Close one end of a battery vessel that works at 300 m, with 3.0 MPa of sea outside and air inside. This end is opened for service and carries all the fittings. Six caps a year.

Datum is the vessel flange's sealing face, z outward. The flange has two face O-rings, 1,120 and 1,144 in diameter, a register of 1,204.4 diameter round them, and 32 M16 threads at radius 589, with the top midway between two. The links between the batteries stand up to z = 48, out to radius 418. Another vessel begins at z = 174.

Fit these, by angle from the top, clockwise as seen from outside, where their plugs can be reached: a power connector (M32 x 1.5, 56 across) at -60°, a signal connector (M20 x 1.5, 30 across) at -80°, a relief valve (M32 x 1.5, 50 across) at 60°, and a screw plug (M20 x 1.5) at 180°. Weight counts, as every kilogram has to be floated.

A flat plate held to 140 MPa would need √(1.24 × 3.0 × 560² / 140) = 91 mm and weigh some 280 kg. A dome carries the sea mostly as compression, so I spin one from 31.75 mm 6061 plate, at about 100 kg. It has an inside radius of 1,000 mm round a flat 130 mm across, and at the ports, where it slopes at 21°, it sees 3.0 × 434 / (2 × 31.75 × sin 21°) = 57 MPa. It bulges outward to z = 146, short of the next vessel. At radius 418 its inside stands at z = 49.7, so it clears the links by under 2 mm, which is less than a spun dome of this size strays. I therefore ask the links' designer to lay them 6 mm lower beyond radius 400, to z = 42 at most, which leaves 7.7 mm. No cap may be fitted over them until that is done. The cap keeps its shape, and the model below has only the cap.

A knuckle leads the dome into a flat rim. Its hollow side has a radius of 128 mm, four thicknesses, so the plate can be formed without cracking. The cap is aged after spinning. The rim and its sealing face are routed last, to 1,204 mm across, and the flange's register then takes the dome's outward thrust.

Thirty-two 17.5 mm holes take the M16 screws. The four ports stand on the dome's flank, about 434 mm from the centre and square to the surface. Each has a spot face 1 mm deep, 60 or 38 mm across, so that its seal lies flat.

The part in build123d (millimetres):

```python
"""Vessel cap."""

import math
from collections import namedtuple
from build123d import *

CAP_D, CAP_T, CAP_FLAT, CAP_BOLT_R, CAP_BOLTS = 1204, 31.75, 65, 589, 32  # at 300 m the rim prises each M16 screw from 40 to 50 kN, of 70 kN at proof
CAP_ARCS = [(1000, 25.8), (-160, 0)]
CAP_FACING = 1.5
PORT_SLOPE, SPOT_DEPTH = 21, 1  # the ports stand on the dome's flank, each on a spot face on its outside
CAP_FITTINGS = {-60: "Power connector", -80: "Signal connector", 60: "Relief valve", 180: "Screw plug"}  # the plug, for purging and the vacuum test, is reached through doors in the hull's belly
PITCH = {3: 0.5, 4: 0.7, 5: 0.8, 6: 1, 8: 1.25, 10: 1.5, 12: 1.75, 16: 2, 20: 1.5, 32: 1.5}  # M20 and M32 are the connectors' fine threads
CLEAR = {3: 3.4, 4: 4.5, 5: 5.5, 6: 6.6, 8: 9, 10: 11, 12: 13.5, 16: 17.5}
HEAD = {3: 5.5, 4: 7, 5: 8.5, 6: 10, 8: 13, 10: 16, 12: 18, 16: 24}
PLUG_D = 30
POWER_D = 56
FLUSH = 0.2  # countersunk heads lie this far under the face
UP, DOWN = (Align.CENTER, Align.CENTER, Align.MIN), (Align.CENTER, Align.CENTER, Align.MAX)


def sin(angle):
    return math.sin(math.radians(angle))


def cos(angle):
    return math.cos(math.radians(angle))


def circle(r, count, z=0, start=0):
    return [Rot(0, 0, start + 360 * k / count) * Pos(r, 0, z) for k in range(count)]


def spoke(angle, r, across=0, z=0):
    """A place on the cap, at an angle from its top (+y), clockwise as seen from outside."""
    return Rot(0, 0, -angle) * Pos(across, r, z)


Bore = namedtuple("Bore", "at kind d depth sink", defaults=(0,))


def plain(places, d, depth):
    return [Bore(p, "plain", d, depth) for p in places]


def clear(places, m, depth):
    return plain(places, CLEAR[m], depth)


def threaded(places, m, depth):
    return [Bore(p, "through", m, depth) for p in places]


def core_d(m):
    return round(m - PITCH[m] + 0.01, 1)


def sink_d(m):
    return 2.24 * m + 2 * FLUSH


def recess_d(m):
    return math.ceil(HEAD[m] + 1)


def drill(bores):
    for kind, d, depth, sink in dict.fromkeys(b[1:] for b in bores):
        with BuildPart(mode=Mode.PRIVATE) as tool:
            Cylinder((CLEAR[d] if kind.startswith("counter") else d) / 2, depth, align=DOWN)
            if kind == "blind":
                Cylinder(core_d(d) / 2, depth + 2 * PITCH[d], align=DOWN)
            if kind == "counterbored":
                Cylinder(recess_d(d) / 2, sink, align=DOWN)
            if kind == "countersunk":
                with Locations((0, 0, 0.5)):
                    Cone(1, sink_d(d) / 2 + 0.5, sink_d(d) / 2 - 0.5, align=DOWN)
                if sink:
                    Cylinder(sink_d(d) / 2 - sink, 2 * depth, mode=Mode.INTERSECT)
        with Locations(*[b.at for b in bores if b[1:] == (kind, d, depth, sink)]):
            add(tool.part, mode=Mode.SUBTRACT)


CAP_RIM = CAP_T - CAP_FACING
CAP_SCREWS = clear(circle(CAP_BOLT_R, CAP_BOLTS, CAP_RIM, 180 / CAP_BOLTS), 16, CAP_RIM)


def cap_arcs(offset, steps=2):
    """Points (r, z) on each arc of the dished cap as spun, from the crown to the rim, whose sealing face is cut to z = 0; offset 0 is its inside."""
    r, z, start, out = CAP_FLAT, 0, 0, []
    for radius, end in CAP_ARCS:
        cr, cz = r - radius * sin(start), z - radius * cos(start)
        out.append([(cr + (radius + offset) * sin(a), cz + (radius + offset) * cos(a)) for a in [start + (end - start) * k / steps for k in range(steps + 1)]])
        r, z, start = cr + radius * sin(end), cz + radius * cos(end), end
    return [[(x, y - z - CAP_FACING) for x, y in arc] for arc in out]


def port_thread(fitting):
    return 32 if fitting in ("Power connector", "Relief valve") else 20


CAP_H, DISH_R = cap_arcs(CAP_T)[0][0][1], CAP_ARCS[0][0] + CAP_T
CAP_PORTS = {fitting: threaded([spoke(a, CAP_FLAT, 0, CAP_H - DISH_R) * Rot(-PORT_SLOPE, 0, 0) * Pos(0, 0, DISH_R - SPOT_DEPTH)], port_thread(fitting), CAP_T)[0] for a, fitting in CAP_FITTINGS.items()}
SPOT_D = {20: PLUG_D + 8, 32: POWER_D + 4}
ports = list(CAP_PORTS.values())

inner, outer = cap_arcs(0), cap_arcs(CAP_T)
with BuildPart() as cap:
    with BuildSketch(Plane.XZ):
        with BuildLine():
            for points in inner + outer:
                ThreePointArc(*points)
            Polyline(inner[0][0], (0, CAP_H - CAP_T), (0, CAP_H), outer[0][0])
            Polyline(inner[-1][2], (CAP_D / 2, -CAP_FACING), (CAP_D / 2, CAP_RIM), outer[-1][2])
        make_face()
        split(bisect_by=Plane.XZ, keep=Keep.BOTTOM)
    revolve(axis=Axis.Z)
    for b in ports:
        with Locations(b.at):
            Cylinder(SPOT_D[b.d] / 2, 2 * SPOT_DEPTH, align=UP, mode=Mode.SUBTRACT)
    drill(CAP_SCREWS + ports)

result = cap.part
```
